- Axle of a load roller in the leg of a pallet truck; 300 a year.
- The leg's end is 110 mm wide, with a pocket of 89.5 mm for the roller. A 20 mm bore runs across both cheeks. Each bore opens outward into a round recess, 32 mm across and 4 mm deep.
- The roller is 85 mm wide, on two 6204 bearings (bore 20, width 14), flush with its ends.
- Load: 8 kN, steady, with shocks at floor joints. The axle doesn't need to turn.
- Nothing may stand out of the leg's sides, since pallet runners pass close by.
- The roller must be changeable in the field with hand tools.

Each cheek holds the pin over only 51 - 44.75 = 6.25 mm, so pressure and bending come first. Half the load on 20 x 6.25 mm is 32 MPa. Bending has a lever of about 12.4 mm from cheek to bearing: 4 kN x 12.4 / 782 mm³ = 63 MPa. 42CrMo4 has ample reserve for shocks.

The pin is turned to 19.97 mm, a sliding fit in bores and bearings, so it pushes out by hand once a circlip is off. It is 109 mm long, half a millimetre below each side of the leg.

Two grooves, 19 mm across and 1.3 wide, start 51.1 mm from the middle. That puts the circlips inside the recesses with 0.1 mm of play. Ends are chamfered 0.5 mm for threading through the bearings. It is turned and blackened.

The part in CadQuery (millimetres):

```python
"""Roller pin."""

import cadquery as cq

LEG_W = 110
PIN_D = 20
PIN_L = LEG_W - 1
PIN_RECESS = (32, 4)
CIRCLIP = {20: (19, 1.2)}  # DIN 471: groove, thickness


def groove(d, z):
    """The ring to cut for a DIN 471 groove that begins at z."""
    floor, t = CIRCLIP[d]
    return cq.Workplane("XY", origin=(0, 0, z)).circle(d / 2 + 1).circle(floor / 2).extrude(t + 0.1)


def make_roller_pin():
    d = PIN_D - 0.03
    ring = groove(PIN_D, LEG_W / 2 - PIN_RECESS[1] + 0.1)
    return (
        cq.Workplane("XY")
        .cylinder(PIN_L, d / 2)
        .faces("|Z")
        .edges()
        .chamfer(0.5)
        .cut(ring)
        .cut(ring.mirror("XY"))
    )


result = make_roller_pin()
```
